In a hobby servo two gears turn on a hardened steel pin of 1.585 mm diameter, and this part holds the pin's lower end upright in a glass-filled plastic deck. Taking the underside of the lower gear as zero, the deck's surface lies 0.2 mm down and its plastic ends 2.4 mm down; the hole in it will be made to suit. At stall the pin pushes sideways with up to 75 N, the lower gear runs on whatever stands at zero, in grease, and 30,000 are needed a year.

Pressed straight into the plastic, the pin would bear on it with 75 / (1.57 x 1.3) = 37 MPa. A bush of 3 mm spreads that to 19 MPa. Brass C360 turns and reams quickly and runs well against a steel gear in grease.

The bush is 1.5 mm long: 1.3 mm sits in the deck, with 0.9 mm of plastic left beneath, and 0.2 mm stands proud. That proud face carries the gear and keeps its wheel off the deck. The outside, over a straight knurl, is 3.03 mm for a press into a 3 mm hole. The bore is reamed to 1.57, a press of 0.015 on the pin. Chamfers of 0.15 outside and 0.1 at the bore's mouths lead both presses in.

CAD program (FreeCAD, mm):

```python
"""Deck seat. z = 0 is its lower end, down in the deck; the brief's zero, where the gear runs, is its top at z = 1.5."""

import FreeCAD as App
import Part
from FreeCAD import Vector

BREAK = 0.1
SEAT_L = 1.5
SEAT_CHAMFER = 0.15
SEAT_GRIP = 0.03  # oversize of the seats, which have a straight knurl, drawn smooth
DECK_SEAT = (3, 1.57)


def through_bore(d, length, z=0, mouth=BREAK):
    """A through bore with both mouths broken."""
    r, top = d / 2, z + length
    return [
        Part.makeCylinder(r, length, Vector(0, 0, z)),
        Part.makeCone(r + mouth, r, mouth, Vector(0, 0, z)),
        Part.makeCone(r, r + mouth, mouth, Vector(0, 0, top - mouth)),
    ]


def seat(outside, bore):
    bush = Part.makeCylinder((outside + SEAT_GRIP) / 2, SEAT_L)
    rims = [e for e in bush.Edges if isinstance(e.Curve, Part.Circle)]
    bush = bush.makeChamfer(SEAT_CHAMFER, rims)
    for tool in through_bore(bore, SEAT_L):
        bush = bush.cut(tool)
    return bush.removeSplitter()


result = seat(*DECK_SEAT)
Part.show(result)
```
